- Right half of a dog ball launcher's duct; 50,000 a year; wet, gritty.
- Datum: floor, body centre; mm; −y is forward; points are (y, z).
- Balls of 48–50 drop at y −5, then leave along an axis from (−5, 130), 25° upward, ending upright at y −88.5.
- Left half: meets at x 0. Holes (−52, 193), (41, 157), (−66, 118), (42, 118), (−58, 60), (29, 44); pins (−81, 124), (33, 138).
- Funnel throat: 59 outside, ends z 178. Drain spout: y 47, z 183.
- Rotor: (−8.2, 90.1), radius 45, width 8. N20 gear motor: face x 8.8, two M1.6 screws ±4.5 along.
- Wheel: x 50, 50 along the axis, radius 31.3, width 25. Its housing: face x 31, screws ±15.5 along at 22.5 above, ±25 at 22.5 below, pull 55 N outward.
- Base: x 20, y −48 and 18, z 14. Dirt exit: z 26.
- Beam receiver: (−3.2, 129.2), x 33. Sensor board, 26 x 15: 103.9 along, 47.5 above. Foam landing pad, 8 x 20 x 2: x 9.3, centred 1 behind the axis's start, underside 28.5 below.

Split at x 0, every hollow of the duct opens toward the other half and draws sideways out of one ABS injection mould. Only the screw holes in the two legs lie across that direction, and they take a slide.

The drop shaft is 55 mm across and the barrel 54 mm, so a 50 mm ball passes freely. Walls are 1.8 mm. A flat plate of the same thickness joins duct, rotor pocket and legs, and carries the screws to the left half. Ribs brace the legs.

The rotor's pocket has a radius of 47 mm and is 5 mm deep on this side, which leaves 2 mm round the rotor and 1 mm beside it. Below, it opens into a steep chute, so grit falls out.

A window of 44 x 28 mm lets the wheel reach the ball. A raised frame round it gives the wheel housing a flat seat, four bosses take the housing's screws, which alone place it sideways on that seat, and a drain in the low corner leads water back into the barrel.

The model, in CadQuery:

```python
"""Right channel."""

from math import cos, radians, sin, tan
import cadquery as cq

WALL = 2  # shells
THIN = 1.8  # inner housings
DRAFT = 1  # degrees
RIB_DRAFT = 0.6  # degrees
BOSS, PILOT, CLEAR = 6.2, 2.3, 3.3  # for 2.9 mm tapping screws
GRIP = 7  # a tapping screw's length in its boss
LAUNCH = 25  # degrees above the floor
THROAT_Y, THROAT_R, THROAT_Z = -5, 27.5, 178
BARREL_R = 27
FOOT = cq.Vector(0, THROAT_Y, 130)  # the drop shaft meets the barrel
AIM = cq.Vector(0, -cos(radians(LAUNCH)), sin(radians(LAUNCH)))
BARREL = cq.Plane(FOOT, (1, 0, 0), AIM)  # x across, y square to the path, z along it
MUZZLE_Y = -88.5
SOCKET_TOP = 186  # upper end of the drop shaft
SPOUT_Y = 47
SPOUT_Z = 183
GUTTER_HALF, GUTTER_MOUTH, GUTTER_SLOPE, GUTTER_DEEP = 6.5, 16, 38, 9  # the gutter leads into the drop shaft
PINCH = 50
TYRE_W = 25
POD_DRAIN = (8, 5)  # from the housing's low corner into the barrel
POD_R, POD_HALF, POD_FACE = 33.3, 14.5, 31  # inside of the wheel housing, and its face on the channel
POD_OUT = POD_HALF + THIN
LUG_UP = 22.5
COVER_LUG_Y = 15.5
BRACKET_LUG_Y = 25
ROTOR_AT = BARREL.toWorldCoords((0, -37.5, -14))
POCKET_R, POCKET_HALF = 47, 5
CHUTE_SLOPES = (74, 60)  # the pocket is open below, so that dirt falls out: its front and rear wall
GEAR_SEAT_X, GEAR_SEAT_T, GEAR_SCREW = 8.8, 1.6, 4.5  # N20 gear motor
PAD_X = 9.3
PAD_W = 8
PAD_L = 20
SHELF_DOWN = 28.5
BEAM_AT, BEAM_SEAT_X = BARREL.toWorldCoords((0, 0, -2)), 33
SOLE_Z = 26
PLATE = [(-58, SOLE_Z), (30, SOLE_Z), (48, 72), (48, 176), (40, 178), (23, 173), (-33, 173), (-33, 183), (-47, 197), (-81.2, 209), (-85.2, 210.5), (-90, 201),
         (-90, 120), (-64, 104), (-64, 56)]
CHANNEL_SCREWS = [(-52, 193), (41, 157), (-66, 118), (42, 118), (-58, 60), (29, 44)]
CHANNEL_PINS = [(-81, 124), (33, 138)]
CHANNEL_PAD = 2.5
LEG_X, LEGS_Y, LEG_Z, GUSSET_H = 20, (-48, 18), 14, 56
SENSOR_UP, SENSOR_AT = 47.5, 103.9  # middle of the sensor board's back
BOARD_T = 1.6
SENSOR_SIZE = (26, 15)


def post(d, z0, z1, draft=DRAFT):
    """A round boss or hole, d across at z0, that narrows toward z1."""
    tip = d / 2 - abs(z1 - z0) * tan(radians(draft))
    return cq.Workplane("XZ").polyline([(0, z0), (-d / 2, z0), (-tip, z1), (0, z1)]).close().revolve(360, (0, 0), (0, 1))


def pilot(mouth, end):
    """The hole for a tapping screw, drafted, and of its nominal size where the thread grips."""
    return post(PILOT + GRIP * tan(radians(RIB_DRAFT)) / 2, mouth, end, RIB_DRAFT)


def slab(w, h, z0, z1, r=0, draft=DRAFT):
    """A block or pocket, w by h at z0 with corners of radius r, that narrows toward z1."""
    less = abs(z1 - z0) * tan(radians(draft))
    sections = []
    for z, inset in ((z0, 0), (z1, less)):
        section = cq.Sketch().rect(w - 2 * inset, h - 2 * inset)
        if r:
            section = section.vertices().fillet(r - inset).reset()
        sections.append(section.moved(cq.Location(cq.Vector(0, 0, z))))
    return cq.Workplane("XY").placeSketch(*sections).loft(ruled=True)


def rib(a, b, z, high_a, high_b, t):
    """A rib from a to b with its root at z; a negative height hangs."""
    way = (cq.Vector(*b) - cq.Vector(*a)).normalized()
    side, ends = cq.Vector(-way.y, way.x, 0), []
    for at, high in ((a, high_a), (b, high_b)):
        root, tip = cq.Vector(*at, z), t / 2 - abs(high) * tan(radians(RIB_DRAFT))
        top = root + cq.Vector(0, 0, high)
        ends.append(cq.Wire.makePolygon([root - side * (t / 2), root + side * (t / 2), top + side * tip, top - side * tip], close=True))
    return cq.Workplane(obj=cq.Solid.makeLoft(ends, True))


def placed(tool, plane, *points):
    """Copies of a tool at points on a plane."""
    return cq.Workplane("XY").newObject([tool.val().moved(cq.Location(plane) * cq.Location(cq.Vector(*p))) for p in points])


SIDE = cq.Plane.named("YZ")
ACROSS = cq.Plane(FOOT, -AIM, (1, 0, 0))  # x back along the barrel, y square to it, z outward
AT_ROTOR = cq.Plane(ROTOR_AT, -AIM, (1, 0, 0))


def shaft_and_barrel(shaft, barrel, r):
    """The drop shaft with its round bottom and the barrel, turned from their outlines above the foot."""
    drop = (
        cq.Workplane(cq.Plane(FOOT, (-1, 0, 0), (0, 1, 0)))
        .moveTo(0, -r)
        .threePointArc((r * cos(radians(45)), -r * sin(radians(45))), (r, 0))
        .polyline([(x, z - FOOT.z) for x, z in shaft], includeCurrent=True)
        .close()
        .revolve(360, (0, 0), (0, 1))
    )
    tube = (
        cq.Workplane(cq.Plane(FOOT, (-1, 0, 0), BARREL.yDir))
        .polyline([(0, 0), *barrel])
        .close()
        .revolve(360, (0, 0), (0, 1))
    )
    return drop.union(tube)


def pocket_shape(grow, x0, x1):
    """The rotor's pocket, grown by a wall: round above, and a chute below."""
    sections = []
    for x in (x0, x1):
        r, drop = POCKET_R + grow - (x - x0) * tan(radians(3)), ROTOR_AT.z - SOLE_Z + 2
        walls = list(zip((-1, 1), map(radians, CHUTE_SLOPES)))
        tops = [(way * r * sin(slope), -r * cos(slope)) for way, slope in walls]
        feet = [(way * (r - drop * cos(slope)) / sin(slope), -drop) for way, slope in walls]
        outline = cq.Workplane("YZ", origin=(x, ROTOR_AT.y, ROTOR_AT.z)).polyline([tops[0], *feet, tops[1]]).threePointArc((0, r), tops[0]).close()
        sections.append(outline.val())
    return cq.Workplane(obj=cq.Solid.makeLoft(sections, True))


def gutter_shape(grow, x0, x1, top):
    """The gutter under the handle cup's spout, grown by a wall."""
    slope, bend = tan(radians(GUTTER_SLOPE)), SPOUT_Z - 4

    def floor(y, up):
        return (y, bend + (y - SPOUT_Y - GUTTER_MOUTH / 2) * slope + up / cos(radians(GUTTER_SLOPE)))

    sections = []
    for x in (x0, x1):
        out = grow - (x - x0) * tan(radians(3))
        front, rear, end = SPOUT_Y - GUTTER_MOUTH / 2 - out, SPOUT_Y + GUTTER_MOUTH / 2 + out, THROAT_Y + THROAT_R - 3
        outline = [floor(end, -out), floor(rear, -out), (rear, top + out - grow), (front, top + out - grow), floor(front, GUTTER_DEEP + out), floor(end, GUTTER_DEEP + out)]
        sections.append(cq.Workplane("YZ", origin=(x, 0, 0)).polyline(outline).close().val())
    return cq.Workplane(obj=cq.Solid.makeLoft(sections, True))


def channel_room():
    """The hollows of a channel half that open toward the other half."""
    throat = THROAT_R + WALL + 0.6
    sensor = (-SENSOR_AT - BOARD_T / 2, SENSOR_UP)
    room = shaft_and_barrel(
        [(THROAT_R, THROAT_Z - 1.2), (throat, THROAT_Z - 0.6), (throat, SOCKET_TOP - 1), (throat + 0.8, SOCKET_TOP), (throat + 0.8, SOCKET_TOP + 2), (0, SOCKET_TOP + 5)],
        [(BARREL_R, 0), (BARREL_R, 110), (0, 112)], THROAT_R)
    room = room.union(pocket_shape(0, -1, POCKET_HALF))
    room = room.union(gutter_shape(0, -1, GUTTER_HALF, SOCKET_TOP + 2))
    # shelf for the landing pad
    room = room.union(placed(slab(PAD_L + 2, 10, 0, PAD_X + PAD_W / 2 + 0.6), ACROSS, (1, 5 - SHELF_DOWN)))
    # groove and window for the sensor board
    room = room.union(placed(slab(BOARD_T + 0.5, SENSOR_SIZE[1] + 0.6, -1, SENSOR_SIZE[0] / 2 + 0.2, draft=RIB_DRAFT), ACROSS, sensor))
    room = room.union(placed(slab(7, SENSOR_SIZE[1] - 1.6, -1, SENSOR_SIZE[0] / 2 - 1, draft=3), ACROSS, sensor))
    return room


def channel_half():
    """The half on the +x side, which carries the gear motor."""
    throat, outer = THROAT_R + WALL + 0.6 + THIN, BARREL_R + THIN
    lugs = [(-PINCH + way * y, up) for y, up in ((COVER_LUG_Y, LUG_UP), (BRACKET_LUG_Y, -LUG_UP)) for way in (-1, 1)]
    beam = (BEAM_AT.y, BEAM_AT.z)

    half = shaft_and_barrel(
        [(THROAT_R + THIN, THROAT_Z - 4.5), (throat, THROAT_Z - 1.5), (throat, SOCKET_TOP - 0.2), (throat - 1.2, SOCKET_TOP), (0, SOCKET_TOP)],
        [(outer, 0), (outer, 110), (0, 110)], THROAT_R + THIN)
    half = half.union(cq.Workplane("YZ").polyline(PLATE).close().extrude(THIN))
    half = half.union(pocket_shape(THIN, 0, POCKET_HALF + THIN))
    half = half.union(gutter_shape(THIN, 0, GUTTER_HALF + THIN, SOCKET_TOP))
    half = half.union(placed(post(BOSS + 0.8, 0, CHANNEL_PAD), SIDE, *CHANNEL_SCREWS))
    half = half.union(placed(post(BOSS + 0.4, THROAT_R, BEAM_SEAT_X), SIDE, beam))

    # legs
    half = half.union(placed(slab(14, 2 * 2.4, 0, LEG_X + 5), SIDE, *[(y, SOLE_Z) for y in LEGS_Y]))
    gusset = rib((0, 0), (GUSSET_H, 0), 0, LEG_X + 4, THIN, 1.6)
    for y in LEGS_Y:
        for dy in (-5, 5):
            half = half.union(placed(gusset, cq.Plane((0, y + dy, SOLE_Z + 1), (0, 0, 1), (1, 0, 0)), (0, 0)))

    half = half.union(placed(slab(PAD_L + 2 + 2 * THIN, 11 + 2 * THIN, 0, PAD_X + PAD_W / 2 + 0.6 + THIN), ACROSS, (1, 5.5 - SHELF_DOWN)))
    half = half.union(placed(slab(BOARD_T + 3.6, SENSOR_SIZE[1] + 3.6, 0, SENSOR_SIZE[0] / 2 + THIN), ACROSS, (-SENSOR_AT - BOARD_T / 2, SENSOR_UP)))
    half = half.union(placed(post(BOSS + 0.4, 12, POD_FACE), ACROSS, *lugs))
    half = half.union(placed(slab(19, 13.4, POCKET_HALF, GEAR_SEAT_X, 6, 3), AT_ROTOR, (0, 0)))

    # frame on which the wheel housing seats
    frame = slab(2 * (POD_R + THIN), 2 * POD_OUT, POD_FACE, 18, draft=-DRAFT).cut(slab(2 * POD_R + 0.8, 2 * POD_HALF + 0.8, POD_FACE, 18))
    half = half.union(placed(frame, ACROSS, (-PINCH, 0)))

    # trim at the parting plane, the sole and the drafted muzzle
    half = half.intersect(
        cq.Workplane("XY", origin=(0, 0, SOLE_Z))
        .polyline([(0, MUZZLE_Y), (80, MUZZLE_Y + 80 * tan(radians(DRAFT))), (80, 120), (0, 120)])
        .close()
        .extrude(300)
    )
    half = half.cut(channel_room())

    feet = [(LEG_X, y) for y in LEGS_Y]
    half = half.union(placed(post(BOSS, LEG_Z, SOLE_Z, -DRAFT), cq.Plane.named("XY"), *feet))
    half = half.cut(placed(pilot(LEG_Z, SOLE_Z), cq.Plane.named("XY"), *feet))

    # window for the wheel
    half = half.cut(placed(slab(44, TYRE_W + 3, POD_FACE, 20, 2), ACROSS, (-PINCH, 0)))
    # drain from the wheel housing
    half = half.cut(placed(slab(*POD_DRAIN, POD_FACE, 18), ACROSS, (POD_R + 0.4 - PINCH - POD_DRAIN[0] / 2, POD_DRAIN[1] / 2 - POD_HALF - 0.4)))
    half = half.cut(placed(pilot(POD_FACE, POD_FACE - 10), ACROSS, *lugs))

    half = half.cut(placed(post(3.1, BEAM_SEAT_X, THROAT_R - 1, 0), SIDE, beam))
    half = half.cut(placed(post(CLEAR, 0, 9.5, 0), SIDE, *CHANNEL_SCREWS))
    half = half.cut(placed(post(3.4, 0, THIN, 0), SIDE, *CHANNEL_PINS))

    # room for the gear motor's screw heads
    half = half.cut(placed(slab(15, 9.6, POCKET_HALF - 1, GEAR_SEAT_X - GEAR_SEAT_T, 4.5, 3), AT_ROTOR, (0, 0)))
    half = half.cut(placed(post(4.2, POCKET_HALF, GEAR_SEAT_X, 0), AT_ROTOR, (0, 0)))
    half = half.cut(placed(post(1.8, POCKET_HALF, GEAR_SEAT_X, 0), AT_ROTOR, (-GEAR_SCREW, 0), (GEAR_SCREW, 0)))
    return half


result = channel_half()
```
